- Joins a robot's horizontal arm beam to its lift carriage.
- Datum: the carriage's centre; x right, y up.
- Carriage: M8 threads at x = ±55, y = -42, 0 and 42. Its face is 176 wide.
- Beam: 100 high, lying flat against this piece. Clamps hold it at x = -183, 0 and 183, each with an M8 screw at y = ±60 and a foot out to y = ±70. The screws enter by 14 mm.
- The beam's back has a hole and a slot for 6 mm pins at x = ±140, y = 35.
- A cable chain's end needs M6 threads at (-310, -45) and (-250, -45). A hanger needs them at (-290, -62) and (-250, -62).
- A strap anchor begins at y = 75.
- Load in a hard stop: about 600 N m in the plane with the arm out, 220 N m tipping forwards, 480 N along the beam.
- One a year, indoors.

All neighbours meet this piece on two parallel faces, so a flat plate is enough. It is laser-cut from 15 mm 6061-T6, drilled in a jig and anodised.

The thickness comes from the clamp screws, which need 14 mm of thread. It also lets the six M8 carriage screws sink flush, because the beam lies over them. Four sit 69 mm from the centre and two 55 mm: 600 N m / (4 x 69 mm + 2 x 55 mm) is about 1.6 kN each, which their clamping force carries by friction.

The plate is 144 mm high. That covers the clamps' feet at ±70 and stays 3 mm below the strap anchor. It runs from x = -370 to 245, longer on the left because the chain and hanger are fixed there. Two dowels are pressed in and stand 6 mm proud, so the beam returns to its place after service.

The part in build123d (millimetres):

```python
"""Arm support."""

import math
from types import SimpleNamespace as Sizes
from build123d import *

UP, DOWN, RIGHT, LEFT, BACK, FRONT = (0, 0, 1), (0, 0, -1), (1, 0, 0), (-1, 0, 0), (0, 1, 0), (0, -1, 0)
ORIGIN, BOTH = (0, 0, 0), (-1, 1)
CLEARANCE = {3: 3.4, 4: 4.5, 5: 5.5, 6: 6.6, 8: 9, 10: 11}  # ISO 273, medium
SUNK_HEAD = 2.24  # ISO 10642 head, in diameters
SLOT_6 = Sizes(mouth=6.2, lip=3, deep=9.2, room=11.6, screw=5, nut_l=17, nut_w=10.6, nut_t=5, edge=3.2, neck=5.9, rib=0.9, end=6, ball=3)
SLOT_8 = Sizes(mouth=8.2, lip=4.5, deep=12.2, room=14.6, screw=8, nut_l=22, nut_w=13.5, nut_t=6.4, edge=4, neck=7.8, rib=1.2, end=8, ball=3.5)
RAIL_15 = Sizes(width=15, height=15, waist=11, screw=4, hole=4.5, head=7.5, sink=5.3, top=28, gap=4.3, block_w=34, block_l=61.4, steel_l=39.4,
                along=26, across=26, deep=5, grip=8, kg_m=1.45, grams=180, kn=11.4)
RAIL_20 = Sizes(width=20, height=17.5, waist=14.6, screw=5, hole=6, head=9.5, sink=8.5, top=30, gap=4.6, block_w=44, block_l=77.5, steel_l=50.5,
                along=36, across=32, deep=6, grip=11, kg_m=2.21, grams=300, kn=17.8)
HTD_5M = Sizes(pitch=5, teeth=20, back=1.17, land=0.57, depth=1.95, root=3.5, tip=1.7, rib=1.4, flange=37, g_m_mm=4.1)
HTD_8M = Sizes(pitch=8, teeth=25, back=1.55, land=0.68, depth=3.2, root=5.6, tip=2.8, rib=2.2, flange=70, g_m_mm=6.3)
FRAME_60 = Sizes(square=60, pilot=50, circle=70, shaft=14, shaft_l=30, screw=5, flange=8, screw_l=16)  # servo flanges
FRAME_80 = Sizes(square=80, pilot=70, circle=90, shaft=19, shaft_l=35, screw=6, flange=10, screw_l=20)
SMALL_FACE = Sizes(pilot=40, circle=52, screw=5, engaged=8, shaft=14, shaft_l=35)  # output faces of size 60 and size 90 planetary gearboxes
LARGE_FACE = Sizes(pilot=68, circle=80, screw=6, engaged=10, shaft=22, shaft_l=46)
SMALL_COUPLING = Sizes(d=32, hub=20, star=10, screw=4, screw_l=12, screw_x=10.5, grip=4, holds=17)  # jaw couplings with slit hubs; holds: N m on the shaft
LARGE_COUPLING = Sizes(d=56, hub=30, star=18, screw=6, screw_l=20, screw_x=20, grip=7, holds=90)
TUBE = 50
CROSSBAR_Z = 70
DECK_Z = CROSSBAR_Z + TUBE
BED_TOP = 365
SEAT_T = 8
SHIM_T = 2
CHAIN_X = -280  # middle of the duct, the post and their chains
DUCT_H = 80
COVER_T = 4
COLLAR_L = 7
TAKE_UP = 3
CLAMP_W = 20
BEAM_PIN = 6
SHOULDER_H = 2.5
FLAG_FACE = 12
FLAG_AT = 105
CAM_T = 6
SWITCH_L = 60
SWITCH_H = 48
SWITCH_REACH = 53
SWITCH_GAP = 3
SWITCH_SOCKET = (SWITCH_L / 2, -10, SWITCH_H / 2)
HEAVY = dict(height=100, wall=2.5, port=16, rail=RAIL_20, belt=HTD_8M, axis=66, groove_d=15, side_slots=(40, 75), back_slot=SLOT_8, ports=(22, 72),
             plate_t=15, plate_screw=8, plate_screw_l=25, cheek_screw=6, cheek_screw_l=40, dowel=6, bearing=6005, stub=22, pulley_key=32,
             housing=80, housing_l=60, housing_bore=64, foot_l=128, foot_t=10, foot_screws=(112, 56), coupling=LARGE_COUPLING, hub_gap=10,
             face=LARGE_FACE, frame=FRAME_80, ratio=10, watts=750, torque=2.4,
             grip_l=56, grip_h=36, grip_t=7, grip_screw=6, grip_screw_l=35, pull=8, pull_l=80, stop=6, stop_l=25, stop_y=11, boss_l=24)
LIGHT = dict(height=60, wall=3, port=11, rail=RAIL_15, belt=HTD_5M, axis=42, groove_d=11, side_slots=(30,), back_slot=SLOT_6, ports=(10, 40),
             plate_t=10, plate_screw=5, plate_screw_l=16, cheek_screw=4, cheek_screw_l=30, dowel=4, bearing=6001, stub=10, pulley_key=16,
             housing=56, housing_l=56, housing_bore=40, foot_l=88, foot_t=8, foot_screws=(76, 32), coupling=SMALL_COUPLING, hub_gap=7,
             face=SMALL_FACE, frame=FRAME_60, ratio=5, watts=400, torque=1.27,
             grip_l=35, grip_h=32.5, grip_t=5, grip_screw=3, grip_screw_l=30, pull=5, pull_l=55, stop=3, stop_l=16, stop_y=6, boss_l=20)


def slide(**sizes):
    """A slide's sizes, with those that follow from them."""
    s = Sizes(**sizes)
    s.radius = s.belt.pitch * s.belt.teeth / math.tau
    s.tips = s.radius - s.belt.land - s.belt.depth
    s.cheek_t = (s.head_w - s.hood_w) / 2
    s.pulley_w = s.hood_w - 2 * COLLAR_L
    s.drive_x, s.idler_x = -s.plate_t - s.head_l / 2, s.length + s.plate_t + s.tail_l / 2
    s.loop = 2 * (s.idler_x - s.drive_x) + math.tau * s.radius
    s.under, s.seat = s.height + SHOULDER_H + 0.5, s.height + s.rail.top
    s.block_x = round((s.car_l - s.rail.block_l) / 2 - 2)
    s.boss_x = s.car_l / 2 - s.grip_l - s.pull - s.belt.pitch - 2 * TAKE_UP
    s.grip_z, s.pull_z = s.axis + s.tips, s.under + s.pull
    s.hub_z = s.head_w / 2 + s.housing_l - s.hub_gap - 2 * s.coupling.hub - s.coupling.star
    s.switch_z = s.side_slots[0] + FLAG_FACE + CAM_T + SWITCH_GAP + SWITCH_REACH
    end = s.car_l / 2 + COVER_T + s.buffer.length
    s.range = [end - s.car_x, s.length - end - s.car_x]
    s.gearbox.face, s.gearbox.frame, s.gearbox.ratio = s.face, s.frame, s.ratio
    s.motor.frame, s.motor.watts, s.motor.torque = s.frame, s.watts, s.torque
    return s


TRAVEL = slide(name="X", length=4300, lengths=2, width=200, gauge=160, belt_w=50, groove_w=80, back_slots=(), head_l=140, tail_l=140, head_w=166, head_h=135,
               hood_w=70, hood_back=12, edge=12, rounding=0, car_l=392, car_w=230, car_top=158, car_x=745, switch_x=70, flag_side=1,
               peak=1900, grip_w=76, plate_h=135, buffer=Sizes(d=34, base=26, length=30, stroke=14, joules=87, stud=6, stud_l=10, y=48, z=122),
               gearbox=Sizes(body=100, round=True, body_l=78, adapter=90, adapter_l=30, grams=3600),
               motor=Sizes(body_l=140, cap=60, cap_l=34, ribs=1, brake=0, grams=2700), **HEAVY)
LIFT = slide(name="Z", length=1780, lengths=1, width=160, gauge=114, belt_w=30, groove_w=60, back_slots=(-55, 55), head_l=150, tail_l=86, head_w=160, head_h=120,
             hood_w=54, hood_back=25, edge=9, rounding=10, car_l=272, car_w=176, car_top=150, car_x=1160, switch_x=0, flag_side=-1,
             peak=1300, grip_w=56, plate_h=130, buffer=Sizes(d=28, base=21, length=26, stroke=12, joules=46, stud=6, stud_l=10, y=29, z=118),
             gearbox=Sizes(body=80, round=False, body_l=66, adapter=84, adapter_l=30, grams=3000),
             motor=Sizes(body_l=122, cap=60, cap_l=32, ribs=5, brake=3.2, grams=3100), **HEAVY)
REACH = slide(name="Y", length=1770, lengths=1, width=100, gauge=72, belt_w=16, groove_w=38, back_slots=(0,), head_l=90, tail_l=56, head_w=94, head_h=78,
              hood_w=36, hood_back=10, edge=7.5, rounding=0, car_l=252, car_w=114, car_top=102, car_x=200, switch_x=0, flag_side=1,
              peak=480, grip_w=30, plate_h=82, buffer=Sizes(d=21, base=16, length=18, stroke=9, joules=16, stud=5, stud_l=8, y=15.5, z=73),
              gearbox=Sizes(body=60, round=False, body_l=48, adapter=62, adapter_l=24, grams=1000),
              motor=Sizes(body_l=86, cap=48, cap_l=34, ribs=1, brake=0, grams=1300), **LIGHT)
X_START, X_BACK = TRAVEL.head_l + TRAVEL.plate_t, BED_TOP + SEAT_T + SHIM_T
COLUMN_FOOT_T = 15
FOOT_SHIM_T = 1
WELD_ROOM = 5  # under the Z slide, for the fillet at the mast's foot
COLUMN_Z = X_BACK + TRAVEL.car_top + FOOT_SHIM_T + COLUMN_FOOT_T
MAST_FRONT = 820
Z_START = COLUMN_Z + WELD_ROOM + LIFT.tail_l + LIFT.plate_t + LIFT.length
POST_FRONT = 950
POST_Z = 590
SHELF_T = 6
ARM_Z = Z_START - LIFT.car_x
SUPPORT_LEFT, SUPPORT_RIGHT, SUPPORT_H, SUPPORT_T = -370, 245, 144, 15
SUPPORT_SCREWS = [(x, y) for x in (-55, 55) for y in (-42, 0, 42)]
ARM_CLAMP_X = (-183, 0, 183)
ARM_PINS = [(-140, 35), (140, 35)]
Y_START, Y_BACK = -1010, MAST_FRONT - LIFT.car_top - SUPPORT_T
BRACKET_T = 10
HANGER_X = -270
HANGER_SCREWS = [(-20, -62), (20, -62)]
LINK = 66
LINK_H = 60
END_HOLE = 70
END_HOLES = 60
X_CHAIN = Sizes(name="X", width=160, links=39, pin=(CHAIN_X, 2600, DECK_Z + DUCT_H + LINK_H / 2), along=BACK, inward=UP, end=-1490, sense=1,
                rise=POST_Z - SHELF_T - LINK_H - DECK_Z - DUCT_H, fixed="bed", moving="column", grams=150)
Z_CHAIN = Sizes(name="Z", width=122, links=18, pin=(CHAIN_X, POST_FRONT - LINK_H / 2, 1665), along=UP, inward=FRONT, end=-365, sense=1,
                rise=POST_FRONT - LINK_H - Y_BACK - SUPPORT_T, fixed="column", moving="lift", grams=135)
Y_CHAIN = Sizes(name="Y", width=100, links=19, pin=(HANGER_X - 65, 470, ARM_Z + (REACH.car_w - LINK_H) / 2 - 200), along=LEFT, inward=UP, end=625, sense=-1,
                rise=200, fixed="lift", moving="arm", grams=125)


def boss(points, way, d, length, mode=Mode.ADD):
    with Locations(*[Plane(origin=p, z_dir=way) for p in points]):
        Cylinder(d / 2, length, align=(Align.CENTER, Align.CENTER, Align.MIN), mode=mode)


def drill(points, way, d, depth):
    boss(points, way, d, depth, Mode.SUBTRACT)


def cone(points, way, mouth, d):
    with Locations(*[Plane(origin=p, z_dir=way) for p in points]):
        Cone(mouth / 2, d / 2, (mouth - d) / 2, align=(Align.CENTER, Align.CENTER, Align.MIN), mode=Mode.SUBTRACT)


def countersink(points, way, m, through):
    drill(points, way, CLEARANCE[m], through)
    cone(points, way, SUNK_HEAD * m, CLEARANCE[m])


def grid(dx, dy, z=0, x=0, y=0):
    return sorted({(x + i * dx / 2, y + j * dy / 2, z) for i in BOTH for j in BOTH})


def level(points, z, x=0, y=0):
    return [(p[0] + x, p[1] + y, z) for p in points]


def outline(points, plane=Plane.XY, radius=0):
    with BuildSketch(plane) as sketch:
        with BuildLine():
            Polyline(*points, close=True)
        make_face()
        if radius:
            fillet(sketch.vertices(), radius)
    return sketch.sketch


def rectangle(x0, x1, y0, y1, radius, plane=Plane.XY):
    return outline([(x0, y0), (x1, y0), (x1, y1), (x0, y1)], plane, radius)


def frame(origin=ORIGIN, z=UP, x=None):
    return Plane(origin=origin, z_dir=z, x_dir=x).location


def chain_pins(chain, travel):
    """The pins (x, z): they lie a link apart on two straight runs and a half circle."""
    r, end = chain.rise / 2, chain.end + chain.sense * travel

    def track(along):
        angle = min(max(along - run, 0) / r, math.pi)
        return min(along, run) + r * math.sin(angle) - max(along - run - math.pi * r, 0), r - r * math.cos(angle)

    run = (chain.links * LINK - math.pi * r + end) / 2
    for _ in range(5):
        along, pins = 0, [(0, 0)]
        while len(pins) <= chain.links:
            for _ in range(6):
                along += LINK - math.dist(pins[-1], track(along))
            pins.append(track(along))
        run += (end - pins[-1][0]) / 2
    return pins


def chain_bends(chain, travel):
    pins = chain_pins(chain, travel)
    slopes = [0] + [math.degrees(math.atan2(abs(b[1] - a[1]), b[0] - a[0])) for a, b in zip(pins, pins[1:])]
    return [b - a for a, b in zip(slopes, slopes[1:])]


for each in (X_CHAIN, Z_CHAIN, Y_CHAIN):
    each.start, each.bends = frame(each.pin, each.inward, each.along), chain_bends(each, 0)
    *each.places, each.finish = [each.start * Pos(x, 0, z) * Rot(0, -sum(each.bends[:k + 1]), 0) for k, (x, z) in enumerate(chain_pins(each, 0))]
    each.bodies = [f"{each.name} link {k + 1}" for k in range(each.links)]
TRAVEL.place = frame((0, X_START, X_BACK), UP, BACK)
LIFT.place = frame((0, MAST_FRONT, Z_START), FRONT, DOWN)
REACH.place = frame((Y_START, Y_BACK, ARM_Z), FRONT, RIGHT)
for each in (TRAVEL, LIFT, REACH):
    outward, along = (0, each.flag_side, 0), (-each.flag_side, 0, 0)
    each.carriage = each.place * Pos(each.car_x, 0, 0)
    each.flags = [each.place * frame((x, each.flag_side * each.width / 2, each.side_slots[0]), outward, along) for x in (FLAG_AT + 2 * each.switch_x, each.length - FLAG_AT)]
    each.switch = each.carriage * frame((each.switch_x, each.flag_side * each.car_w / 2 + BRACKET_T * (each is REACH), each.switch_z), outward, along)
    each.socket = each.switch * frame(SWITCH_SOCKET, RIGHT)
    each.head = each.place * frame((each.drive_x, 0, each.axis), BACK, LEFT)
    each.tail = each.place * frame((each.idler_x, 0, each.axis), FRONT, RIGHT)
    each.gearbox.place = each.head * Pos(0, 0, each.head_w / 2 + each.housing_l)
    each.motor.place = each.gearbox.place * Pos(0, 0, each.gearbox.body_l + each.gearbox.adapter_l)
    each.size, each.pulley, each.idler = "Small" if each is REACH else "Large", f"{each.name} pulley", f"{each.name} idler"

with BuildPart() as plate:
    extrude(rectangle(SUPPORT_LEFT, SUPPORT_RIGHT, -SUPPORT_H / 2, SUPPORT_H / 2, 4), SUPPORT_T, UP)
    countersink(level(SUPPORT_SCREWS, SUPPORT_T), DOWN, 8, SUPPORT_T)
    drill([p for x in ARM_CLAMP_X for p in grid(0, REACH.width + CLAMP_W, x=x)], UP, 8, SUPPORT_T)
    drill(level(ARM_PINS, 0), UP, BEAM_PIN, SUPPORT_T)
    drill(grid(END_HOLES, 0, x=CHAIN_X, y=Z_CHAIN.pin[2] + Z_CHAIN.end - END_HOLE - ARM_Z), UP, 6, SUPPORT_T)
    drill([(HANGER_X + x, y, 0) for x, y in HANGER_SCREWS], UP, 6, SUPPORT_T)

result = plate.part
```
